Four battery packs lie in a drone's nose, two side by side and two on top. This part keeps them from sliding aft.

- Packs: each 90 wide, 70 high, 2.6 kg; the stack covers y ±90 mm and z 178 to 318 mm. Foam pads lie between packs and stop.
- The stop's front face is at x 479 mm.
- Longerons at each side: inner faces at y ±94 mm, 4 mm thick; they may be slotted.
- Tray below: top at z 178 mm.
- Worst load: the aircraft stood on its tail, 10.4 kg at 1 g, or 102 N spread over the stop. Straps hold the packs down on the tray, but take none of this push.
- Packs are lifted out upward, by hand.
- As light as the load allows; 120 a year.

The load is a push on a flat wall held at both ends, so a plate between the longerons is enough. It is 4 mm plywood, laser-cut, with a 30 mm high tab at each end that goes through the longeron and takes the push without relying on glue alone.

It is 95 mm high. That covers the lower packs and the lowest 25 mm of the upper ones, so both layers bear on it, and hands still reach the packs above. The upper packs' centres lie 10 mm above its edge; the straps keep them from tipping over it.

Two windows, 60 x 56 mm, remove over a third of the plate. The weakest section is 29 mm from the middle, where a window reaches its full height and 39 mm remains: 2.2 N m on a modulus of 104 mm³ gives 21 MPa. Common three-ply birch of 4 mm bears about 65 MPa along its face grain, but only about 10 MPa across it, so the face grain must run from longeron to longeron; cut the other way, the stop would break under this load. A 30 mm post stays between the windows.

CAD program (FreeCAD, mm):

```python
"""Battery stop, drawn flat: x is the aircraft's y, y is its z, and z runs aft from the stop's front face. The face grain runs along x."""

import FreeCAD as App
import Part
from FreeCAD import Vector

PLY = 4
LONGERON_Y = 94
TAB = 30
END_TAB_Z = 240
PACK_W = 90
PACK_Z = 178
STOP_HIGH = 95


def windows(places, w, h, r):
    """Windows, as solids to cut from the plate."""
    solids = []
    for x, y in places:
        box = Part.makeBox(w, h, PLY, Vector(x - w / 2, y - h / 2, 0))
        corners = [e for e in box.Edges if e.BoundBox.ZLength > PLY / 2]
        solids.append(box.makeFillet(r, corners))
    return solids


def pair(y, z):
    return [(-y, z), (y, z)]


LONGERON_OUT = LONGERON_Y + PLY

stop = Part.makeBox(2 * LONGERON_Y, STOP_HIGH, PLY, Vector(-LONGERON_Y, PACK_Z, 0))
tabs = Part.makeBox(2 * LONGERON_OUT, TAB, PLY, Vector(-LONGERON_OUT, END_TAB_Z - TAB / 2, 0))
stop = stop.fuse(tabs).removeSplitter()
stop = stop.cut(windows(pair(PACK_W / 2, PACK_Z + 45), 60, 56, 14))

result = stop
Part.show(result)
```
